A plug-in power module is freed from its cabinet, and drawn home again, by swinging its front door through 90°. Sizes in mm from the hinge axis and mid-height.

1. Hinge pin 5 across. Case front 6 in front; the case's left wall starts 11.5 behind. The case is 61 high, with an opening 34.4 high for heel and lugs. Its guide rails, above and below, lie 6.3–8.7 left and start 4 in front.
2. Cabinet lip 2 thick: tip 9.5 left, rear face 2.5 in front. The contacts need 9 of travel to leave the busbars.
3. Breaker nose 45 × 54, centred 66 right, its face 8 in front. Its handle, when on, lies 70 right and 15 in front, reaching 26.5 up and down. Opening must draw it towards off first.
4. Release hook: end 172.5 right, rear face 9.3 in front, 33 high, retracting 3.5 left. Its button fills 182.3–187.5 right.
5. Opening spring's leg: 20 right, 6 in front.
6. Lights 146.5, 153.5, 160.5 right, 24 down.
7. 50 N pull or push at the free end with the module jammed.

The lip is the only thing to push against, so the door reaches past its own hinge. A heel lies before the lip and four claws behind it, with a 5 mm jaw between. The heel ends 11.5 mm from the axis. At 90° it has pushed the lip back by 11.5 + 4.5 = 16 mm, well over the 9 mm needed.

In a jam, a 50 N pull puts 50 × 177 / 11.5 = 770 N on the heel: about 39 MPa, which PC-ABS bears. A push to shut it loads the claws instead, with about 200 N each and some 20 MPa. The claws grow from four lugs, 4 mm thick, that run on as ribs behind the face.

The face is 2.5 mm thick. A lug in the window's frame overlaps the handle's end by 3 mm and lies just behind it, so the door can't open without moving the handle. Two catches in the notched free end meet the hook with a chamfered lead-in. The door is moulded, with slides for jaw, hinge holes and notch.

The part in FreeCAD (millimetres):

```python
"""Door, drawn shut. x runs right, y to the rear and z up from mid-height; the hinge axis lies at x = -5, y = 13."""

import FreeCAD as App
import Part
from FreeCAD import Vector
from math import radians, tan

DRAFT, PLAY = 0.6, 0.2
ROOT = 0.6
MID = 33
FRONT = 7
RIB = 1.5
DOOR_LONG, DOOR_DEEP, DOOR_FACE, DOOR_RIM, CROWN, DOOR_CUT = 182.5, 18, 2.5, 2, 4, 4.5
WINDOW_X, WINDOW_HALF = (37.5, 84.5), 27.3
NOTCH_X, NOTCH_BOW, NOTCH_HALF = 172.3, 1, 17.2
SCOOP_FROM, SCOOP_DEEP = 117, 1
LAMP_X, LAMP_Z, LAMP_SLOT = (141.5, 148.5, 155.5), -24, (5, 2.6)
HINGE = (-5, 13)
HINGE_PIN = 5
HEEL_X, HEEL_Y, HEEL_HALF = -16.5, (2, 5.5), 17  # the heel lies before the 2 mm lip of the host's slot, and in its path with the door open; maker's own size
CLAW_X, CLAW_Y, JAW_END = -17.5, (10.5, 14.5, 21), -12  # the claws lie behind that lip: y of face, tip and root
LUG_END = 5
LUG_THICK = 4
LUG_Z = (-14.5, -7, 7, 14.5)
RIB_BAY = (34.5, 15)
DOOR_END, DOOR_WEBS, DOOR_RIB_Z = 3.5, (14, 25, 36), (-22, 22)
GUARD_X, GUARD_Y, GUARD_Z = (61, 68), 1.5, 23.5  # lies behind the breaker's handle while that is on
CATCH_X, CATCH_Y, CATCH_HIGH = (165.5, 170), (3.8, 6.6), 3.5
BREAKER_FACE = 5


def block(x, y, z):
    """A rib, pad or pocket over three spans; it narrows by the draft from the first end of the y span to the second."""
    ends = []
    for level, inset in ((y[0], 0), (y[1], lean(abs(y[1] - y[0])))):
        left, right = x[0] + inset, x[1] - inset
        low, high = z[0] + inset, z[1] - inset
        ends.append(Part.makePolygon([
            Vector(left, level, low),
            Vector(right, level, low),
            Vector(right, level, high),
            Vector(left, level, high),
            Vector(left, level, low),
        ]))
    return Part.makeLoft(ends, True, True)


def prism(outline, low, high):
    """An outline in x and y, extruded from one height to another."""
    points = [Vector(x, y, low) for x, y in outline]
    return Part.Face(Part.makePolygon(points + points[:1])).extrude(Vector(0, 0, high - low))


def slot(long, wide):
    """The face of a slot with round ends, centred on the origin and laid along x."""
    r = wide / 2
    x = long / 2 - r
    curves = [
        Part.LineSegment(Vector(-x, -r, 0), Vector(x, -r, 0)),
        Part.Arc(Vector(x, -r, 0), Vector(x + r, 0, 0), Vector(x, r, 0)),
        Part.LineSegment(Vector(x, r, 0), Vector(-x, r, 0)),
        Part.Arc(Vector(-x, r, 0), Vector(-x - r, 0, 0), Vector(-x, -r, 0)),
    ]
    return Part.Face(Part.Wire([curve.toShape() for curve in curves]))


def blend(body, ribs, radius):
    """Joins the ribs to the body and rounds the inside corners where they meet."""
    skins = [Part.makeCompound(part.Faces) for part in (body, ribs)]

    def meets(edge):
        middle = Part.Vertex(edge.valueAt(edge.getParameterByLength(edge.Length / 2)))
        return all(skin.distToShape(middle)[0] < 1e-3 for skin in skins)

    joined = body.fuse(ribs).removeSplitter()
    return joined.makeFillet(radius, [edge for edge in joined.Edges if meets(edge)])


def about(middle, size):
    return middle - size / 2, middle + size / 2


def lean(high, angle=DRAFT):
    return high * tan(radians(angle))


def crowned(inset, half):
    """The door's section, inset behind its face and 2 x half high at the back, run along x."""
    radius = (MID**2 + CROWN**2) / (2 * CROWN)
    tip = half - lean(DOOR_DEEP + CROWN + 1)
    section = Part.makePolygon([
        Vector(0, -CROWN - 1, -tip),
        Vector(0, DOOR_DEEP, -half),
        Vector(0, DOOR_DEEP, half),
        Vector(0, -CROWN - 1, tip),
        Vector(0, -CROWN - 1, -tip),
    ])
    sides = Part.Face(section).extrude(Vector(DOOR_LONG, 0, 0))
    return Part.makeCylinder(radius - inset, DOOR_LONG, Vector(0, radius - CROWN, 0), Vector(1, 0, 0)).common(sides)


def door_window():
    """A lug in its frame interlocks door and breaker."""
    window = block(WINDOW_X, (-CROWN - 1, BREAKER_FACE), about(0, 2 * WINDOW_HALF + PLAY))
    return window.cut(block(GUARD_X, (BREAKER_FACE, GUARD_Y), (GUARD_Z, MID)))


def door_jaw():
    """The gap between heel and claws, which takes the host's lip."""
    middle = Vector(JAW_END - 12 / 2, (HEEL_Y[1] + CLAW_Y[0]) / 2, -HEEL_HALF - 1)
    return slot(12, CLAW_Y[0] - HEEL_Y[1]).translated(middle).extrude(Vector(0, 0, 2 * (HEEL_HALF + 1)))


def door_notch():
    """The notch in the door's free end, with a bowed inner wall."""
    radius = (NOTCH_HALF**2 + NOTCH_BOW**2) / (2 * NOTCH_BOW)
    high = DOOR_DEEP + CROWN
    bow = Part.makeCone(radius - lean(high), radius, high, Vector(NOTCH_X + radius, -CROWN, 0), Vector(0, 1, 0))
    return block((NOTCH_X - 1, DOOR_LONG + 2), (DOOR_DEEP, -CROWN), (-NOTCH_HALF, NOTCH_HALF)).common(bow)


back, tall, frame, skin = FRONT - 2 * PLAY, (-MID - 1, MID + 1), WINDOW_X[0] - 1.7, -CROWN / 2

pocket = (
    block((DOOR_END, DOOR_LONG - DOOR_RIM), (DOOR_DEEP, -CROWN), tall)
    .fuse(block((-1, LUG_END), (DOOR_DEEP, back), tall))
    .common(crowned(DOOR_FACE, MID - DOOR_RIM))
)
door = crowned(0, MID).cut(pocket).removeSplitter()
# all inside corners of the pocket, without the outer edge of the low end wall
inside = App.BoundBox(0.1, -CROWN, 1 - MID, DOOR_LONG - 0.1, DOOR_DEEP - 0.1, MID - 1)
edges = door.Edges
outer = min(edges, key=lambda edge: (edge.CenterOfMass - Vector(DOOR_END, back, 0)).Length)
corners = [edge for edge in edges if inside.isInside(edge.CenterOfMass) and not edge.isSame(outer)]
door = door.makeFillet(DOOR_RIM / 2, corners)

for side in (-1, 1):  # end wall and rims are cut back to swing clear of the case's front and guide rails
    door = door.cut(prism([(0, 0), (DOOR_CUT, DOOR_DEEP), (0, DOOR_DEEP)], side * HEEL_HALF, side * (HEEL_HALF + MID)))

# behind the face
ribs = block((frame, WINDOW_X[1] + 1.7), (-CROWN, BREAKER_FACE - 0.4), about(0, 2 * WINDOW_HALF + 3.6))
for x in DOOR_WEBS:  # tie the ribs to the rims
    ribs = ribs.fuse(block(about(x, RIB), (-CROWN, back), about(0, 2 * MID - DOOR_RIM)))
for z in DOOR_RIB_Z:
    ribs = ribs.fuse(block((DOOR_END - 1, frame), (-CROWN, back), about(z, RIB)))
ribs = (
    ribs.fuse(block((CATCH_X[0] - 2, DOOR_LONG - 1), (-CROWN, FRONT), about(0, 2 * (NOTCH_HALF + DOOR_RIM))))
    .cut(block((CATCH_X[0] - 3, DOOR_LONG), (DOOR_DEEP, -CROWN), about(0, 2 * NOTCH_HALF)))
    .common(crowned(1, MID))
    .removeSplitter()
)
door = blend(door, ribs, ROOT)
door = door.common(block((0, DOOR_LONG), (DOOR_DEEP, -CROWN - 1), tall))
door = door.fuse(block((HEEL_X, DOOR_RIM), HEEL_Y[::-1], about(0, 2 * HEEL_HALF)))  # on opening, the heel prises the module out

# four hinge lugs end in claws, which draw the module home and lock it there, and run on as thin ribs
knee = (LUG_END, HINGE[1] + 4)
lug = [(HEEL_X + 1, HEEL_Y[0] + 1), (1, HEEL_Y[0] + 1), (1, skin), (LUG_END + 1, skin), knee,
       (HINGE[0] + 3, CLAW_Y[2]), (HINGE[0] - 5, CLAW_Y[2]), (CLAW_X, CLAW_Y[1]), (CLAW_X, CLAW_Y[0] - 1)]
rib = [(1, skin), (frame, skin), (frame, back), (RIB_BAY[0] - 2, back), knee, (1, knee[1])]
for outline, thick in ((lug, LUG_THICK), (rib, RIB + 0.1)):
    plate = prism(outline, -HEEL_HALF, HEEL_HALF)
    for z in LUG_Z:
        door = door.fuse(plate.common(block((CLAW_X - 1, frame + 1), (skin, CLAW_Y[2]), about(z, thick))))

door = door.cut(door_jaw()).cut(door_window()).cut(door_notch())

for side in (-1, 1):  # catches, with a lead-in for the button's hook
    catch = [
        (CATCH_X[0], CATCH_Y[0]),
        (CATCH_X[1], CATCH_Y[0]),
        (CATCH_X[1], CATCH_Y[1]),
        (CATCH_X[0] + 1.2, CATCH_Y[1]),
        (CATCH_X[0], CATCH_Y[1] - 1.2),
    ]
    door = door.fuse(prism(catch, side * (NOTCH_HALF + 1), side * (NOTCH_HALF - CATCH_HIGH)))

# finger scoop
start = Vector(SCOOP_FROM, -CROWN, -MID)
end = Vector(2 * NOTCH_X - SCOOP_FROM, -CROWN, -MID)
below = Vector(NOTCH_X, -CROWN - 2, -MID)
scoop = Part.Face(Part.Wire([
    Part.Arc(start, Vector(NOTCH_X, SCOOP_DEEP - CROWN, -MID), end).toShape(),
    Part.LineSegment(end, below).toShape(),
    Part.LineSegment(below, start).toShape(),
])).extrude(Vector(0, 0, 2 * MID))
lamp = slot(*LAMP_SLOT).rotated(Vector(0, 0, 0), Vector(1, 0, 0), 90)
lamps = Part.makeCompound([
    lamp.translated(Vector(x, -CROWN, LAMP_Z)).extrude(Vector(0, 2 * CROWN, 0)) for x in LAMP_X
])
pin = Part.makeCylinder((HINGE_PIN + PLAY) / 2, 2 * (MID + 1), Vector(*HINGE, -MID - 1))

result = door.cut(scoop).cut(lamps).cut(pin).removeSplitter()
Part.show(result)
```
